Please design the sliding member that joins the crossbar of a slab lifter's handle to one of its two arms. All lengths run from the crossbar's axis.

- Front: it is joined square to a stainless sleeve on the crossbar, 36 mm outside and 68 long.
- Guide: a brass bush with a 28.3 mm bore. Its front face is at 439 mm with the handle out and at 83 with it in.
- Rear: at 581 mm it butts against a plastic slider, whose spigot is 23.6 mm in diameter and 30 long. A 4 mm pin crosses the spigot at half its length. The slider's rectangular block runs in a rectangular cell, so the pin must lie parallel to the crossbar.

The operator may lean on the crossbar with 250 N, shared by two of these. It works in water and stone slurry, and he slides it by hand. Quantity: 300 a year.

The worst case is the handle fully out, with 125 N on a lever of 439 mm from the bush: 55 N m. A tube of 28 x 2 mm has a section modulus of 992 mm³, so it sees 55 MPa, about a quarter of what 304 yields at. The bore of 24 mm takes the slider's spigot with 0.4 mm of play, and the outside runs in the bush with 0.3. Stainless needs no coating, which the bush would wear off.

It is stock tube, sawn to length. The front end is milled to a saddle of 18 mm radius, so that it lies close round the sleeve for welding. The 4 mm pin hole goes through both walls, 15 mm from the rear end. Hole and saddle have to agree in angle, or the slider's block would stand askew in its cell. The hole is therefore set upright while each half of the saddle is milled. Passivation follows.

The part in CadQuery (millimetres):

```python
"""Handle tube. The origin is on the crossbar's axis; that end is coped to the tee sleeve."""

import cadquery as cq

TUBE_D = 28
TUBE_WALL = 2
TUBE_REAR = -665
BAR_Y = -1246
SLIDER_PIN = 4
SPIGOT_L = 30
TEE_D, TEE_L = 36, 68

length = TUBE_REAR - BAR_Y

tee = cq.Workplane("ZY").circle(TEE_D / 2).extrude(TEE_L, both=True)
pin = (
    cq.Workplane("ZY")
    .center(0, length - SPIGOT_L / 2)
    .circle(SLIDER_PIN / 2)
    .extrude(TUBE_D, both=True)
)

result = (
    cq.Workplane("XZ")
    .circle(TUBE_D / 2)
    .circle(TUBE_D / 2 - TUBE_WALL)
    .extrude(-length)
    .cut(tee)
    .cut(pin)
)
```
